This cover closes the front underside of a robot vacuum. Datum: floor level under the rear shell's centre; x right, y forward, z up.

- Chassis bosses for 2.9 mm screws end at z 14.8, at (0, -14), (±113, 30), (±62, 127), (±100, 124).
- Keep clear: the roller unit, x -100 to 105, y 3 to 69.5; brush hubs of 28 mm at (±119, 98); wheel wells beyond x ±119.5 and behind y 61.5; mops sweeping 81 mm round (±75, -85).
- Fingers must reach the roller guard's latches at x -25 and 35, on its rear edge.
- Dock port 30 x 22 at (-25, 84.5).
- Sensor faces at z 13: 14 x 7 at (±38, 147) turned 15° and (±137, 73) turned 63°, long sides along the outer edge; 16 round at (82, 98).
- Outer radius up to 166 round (0, 5).
- The bumper's strip slides over the rim, its underside at z 15.
- A 15 mm sill with well-rounded edges must lift the nose, and must not catch the guard's front edge at z 11. The nose may tip down.
- Wet floors; 200,000 a year.

The cover is a shallow ABS tray, moulded with its floor side in the cavity. The floor is 2.6 mm thick with its underside at z 10.4, and the rim rises to z 14.8 where the chassis bosses end. Seven screws sit in counterbores, so no head drags on the ground.

The outer edge slopes at about 30° up to z 13.8, so that a sill with well-rounded edges pushes the nose up. Just ahead of the roller a wedge, 65 mm wide, runs from z 10.7 down to z 6.2. It carries the body over the sill before the sill can reach the guard. A second skid at y 147 reaches down to z 7.4 and catches the nose if the robot tips.

The roller opening has two finger notches, 20 mm wide and 5 mm deep, at the latches. The brush holes are 31 mm, 1.5 mm clear of the hubs. They reach 1.2 mm past the cover's outer edge and break it open. A plain hole would leave a gap of about 13 mm with a point of 22°, only 1 mm thick, on each side; the ends are therefore rounded to a radius of 1 mm, and stand 18 mm apart. Each sensor looks through a window smaller than itself and sits inside a low rim. A 0.3 mm recess takes the label.

The part in FreeCAD (millimetres):

```python
"""Bottom cover."""

import FreeCAD as App
import Part
from FreeCAD import Vector
import math

WALL = 2.5
THIN = 1.8
CLEAR = 3.2
FAR = 200  # beyond the outline
FLOOR = 20.5
NOSE = 5
RAMP = 6
BELLY, BELLY_TOP, BELLY_RIM, BELLY_R = 10.4, 13, 14.8, 165.3
SKID, SKID_Z, LABEL = (-7, 58, 72, 94), 6.2, (-22, 44, 100, 128)  # left, right, rear, front
WELL_IN = 119.5
WELL_FRONT = 61.5
ROLLER_X = -85
HOOD_END = 103
LATCHES = (-25, 35)
BRUSH_X = 119
BRUSH_Y = 98
BRUSH_HUB_R = 14
MOP_X = 75
MOP_Y = -85
MOP_LOBE = 41
PAD_CORNER = 39
CHUTE_X, CHUTE_Y, CHUTE_W, CHUTE_L = -25, 84.5, 30, 22
CARPET_AT = (82, 98)
CARPET_D = 16
CLIFFS = [(38, 147, -15), (137, 73, -63)]
STRIP_PEGS, BELLY_SCREWS = [(100, 124)], [(62, 127), (113, 30)]
UP = Vector(0, 0, 1)


def both(spots):
    """Each spot on the right, then each on the left."""
    return [(side * spot[0], spot[1]) for side in (1, -1) for spot in spots]


COVER_SCREWS = [*both(STRIP_PEGS), *both(BELLY_SCREWS), (0, -14)]


def disc(d, spot, start, end, draft=0):
    """A disc from start to end, narrowing toward end by its draft."""
    x, y = spot
    height = abs(end - start)
    if not draft:
        return Part.makeCylinder(d / 2, height, Vector(x, y, min(start, end)))
    inset = height * math.tan(math.radians(draft))
    return Part.makeCone(d / 2, d / 2 - inset, height, Vector(x, y, start), Vector(0, 0, 1 if end > start else -1))


def figure(points):
    """A polygon face."""
    return Part.Face(Part.makePolygon([*points, points[0]]))


def rectangle(x0, x1, y0, y1, z, r=0):
    """A rectangular wire at height z with corners of radius r."""
    if not r:
        return Part.makePolygon([Vector(x0, y0, z), Vector(x1, y0, z), Vector(x1, y1, z), Vector(x0, y1, z), Vector(x0, y0, z)])
    centres = [(x1 - r, y1 - r), (x0 + r, y1 - r), (x0 + r, y0 + r), (x1 - r, y0 + r)]
    arcs = [Part.makeCircle(r, Vector(x, y, z), UP, 90 * k, 90 * k + 90) for k, (x, y) in enumerate(centres)]
    edges = []
    for arc, following in zip(arcs, [*arcs[1:], arcs[0]]):
        edges += [arc, Part.makeLine(arc.Vertexes[-1].Point, following.Vertexes[0].Point)]
    return Part.Wire(edges)


def slab(x0, x1, y0, y1, start, end, r=0, draft=0):
    """A rectangle drawn from start to end, narrowing toward end by its draft."""
    root = rectangle(x0, x1, y0, y1, start, r)
    if not draft:
        return Part.Face(root).extrude(Vector(0, 0, end - start))
    inset = abs(end - start) * math.tan(math.radians(draft))
    tip = rectangle(x0 + inset, x1 - inset, y0 + inset, y1 - inset, end, r - inset if r else 0)
    return Part.makeLoft([root, tip], True, True)


def tile(w, h, spot, start, end, r=0, draft=0):
    x, y = spot
    return slab(x - w / 2, x + w / 2, y - h / 2, y + h / 2, start, end, r, draft)


def lathe(profile, spot):
    """A profile of (radius, height) revolved at a spot."""
    x, y = spot
    return figure([Vector(x + r, y, z) for r, z in profile]).revolve(Vector(x, y, 0), UP, 360)


CLIFF_SPOTS = [App.Placement(Vector(side * x, y, 0), App.Rotation(UP, side * angle)) for side in (1, -1) for x, y, angle in CLIFFS]


def cliffs(grow, start, end):
    window = tile(14 + 2 * grow, 7 + 2 * grow, (0, 0), start, end, 2 + grow)
    return [window.transformed(spot.toMatrix()) for spot in CLIFF_SPOTS]


def sensors(grow, start, end):
    return cliffs(grow, start, end) + [disc(CARPET_D + 2 * grow, CARPET_AT, start, end)]


def belly(grow, start, end, draft=0):
    """The bottom cover's plan: ahead of the mops, and round the wheels."""
    reach, x = MOP_LOBE + PAD_CORNER + 1.5 - grow, WELL_IN + grow
    plan = slab(-x, x, -38 - grow, FAR, start, end, draft=draft)
    plan = plan.fuse(slab(-FAR, FAR, WELL_FRONT + 1 - grow, FAR, start, end, draft=draft))
    plan = plan.common(disc(2 * (BELLY_R + grow), (0, NOSE), start, end, draft))
    for spot in both([(MOP_X, MOP_Y)]):
        plan = plan.cut(disc(2 * reach, spot, start, end, -draft))
    plan = plan.cut(slab(-FAR, -40, -FAR, -10, start, end, draft=-draft))
    plan = plan.cut(slab(40, FAR, -FAR, -10, start, end, draft=-draft))
    return plan.removeSplitter()


def brush_mouth():
    """Where a brush hole breaks the cover's edge open, toward +x: it leaves ends of radius 1 instead of points."""
    ends = [(13, 10), (13, -10)]
    points = [(0, 0), ends[1], (20, -11), (20, 11), ends[0]]
    mouth = figure([Vector(x, y, BELLY) for x, y in points]).extrude(Vector(0, 0, BELLY_RIM - BELLY))
    return mouth.cut([disc(2, end, BELLY, BELLY_RIM) for end in ends])


def sill_skid(inset):
    """A wedge ahead of the roller: it lifts the body until a sill passes under the floating guard."""
    left, right, rear, front = SKID
    block = slab(left + inset, right - inset, rear + inset, front - inset, BELLY_TOP if inset else BELLY + 1, 0, 4 - inset, 6)
    side = [(rear, SKID_Z + inset), (rear + 4, SKID_Z + inset), (front, BELLY + 0.3 + inset), (front, FLOOR), (rear, FLOOR)]
    return block.common(figure([Vector(left, y, z) for y, z in side]).extrude(Vector(right - left, 0, 0)))


cover = belly(0, BELLY_RIM, BELLY, 1)
cover = cover.cut(lathe([(BELLY_R - RAMP, BELLY), (BELLY_R + 1, BELLY), (BELLY_R + 1, BELLY + 4)], (0, NOSE)))

hollow = belly(-THIN, BELLY_RIM, BELLY_TOP).common(disc(2 * BELLY_R - 9, (0, NOSE), BELLY_RIM, BELLY_TOP))
hollow = hollow.cut([slab(-FAR, -30, -FAR, 2, BELLY_RIM, BELLY_TOP), slab(30, FAR, -FAR, 2, BELLY_RIM, BELLY_TOP)])
cover = cover.cut(hollow)

cover = cover.cut(slab(ROLLER_X - 17, HOOD_END + 4.5, 1, 70.5, BELLY, BELLY_RIM, 3))
cover = cover.cut([disc(2 * BRUSH_HUB_R + 3, spot, BELLY, BELLY_RIM) for spot in both([(BRUSH_X, BRUSH_Y)])])
for side in (1, -1):
    place = App.Placement(Vector(side * BRUSH_X, BRUSH_Y, 0), App.Rotation(UP, 90 - side * 52))
    cover = cover.cut(brush_mouth().transformed(place.toMatrix()))  # turned straight out from (0, NOSE)
cover = cover.cut(tile(CHUTE_W - 1, CHUTE_L - 1, (CHUTE_X, CHUTE_Y), BELLY, BELLY_TOP, 1.4))
cover = cover.cut([tile(20, 10, (x, 1), BELLY, BELLY_RIM, 2) for x in LATCHES])  # finger notches at the guard's latches
cover = cover.cut(slab(*LABEL, BELLY, BELLY + 0.3, 2))

cover = cover.fuse(sensors(1.7, BELLY_TOP, BELLY_RIM)).removeSplitter()
cover = cover.cut(sensors(0.3, BELLY_TOP, BELLY_RIM))
cover = cover.cut(cliffs(-1, BELLY, BELLY_TOP) + [disc(CARPET_D - 3, CARPET_AT, BELLY, BELLY_TOP)])

cover = cover.fuse([disc(9.6, spot, BELLY_TOP - 1, BELLY_RIM) for spot in COVER_SCREWS]).removeSplitter()
screw = [(0, BELLY), (3.1, BELLY), (3.05, BELLY_RIM - 1.5), (CLEAR / 2, BELLY_RIM - 1.5), (CLEAR / 2, BELLY_RIM), (0, BELLY_RIM)]
cover = cover.cut([lathe(screw, spot) for spot in COVER_SCREWS])

cover = cover.fuse(tile(40, 14, (0, 147), BELLY, BELLY - 3, 6.5, 60)).removeSplitter()  # a skid against tipping forward
cover = cover.cut(tile(36, 10, (0, 147), BELLY_TOP, BELLY - 0.8, 4.5, 45))
cover = cover.fuse(sill_skid(0)).removeSplitter()
cover = cover.cut(sill_skid(WALL))

result = cover.removeSplitter()
Part.show(result)
```
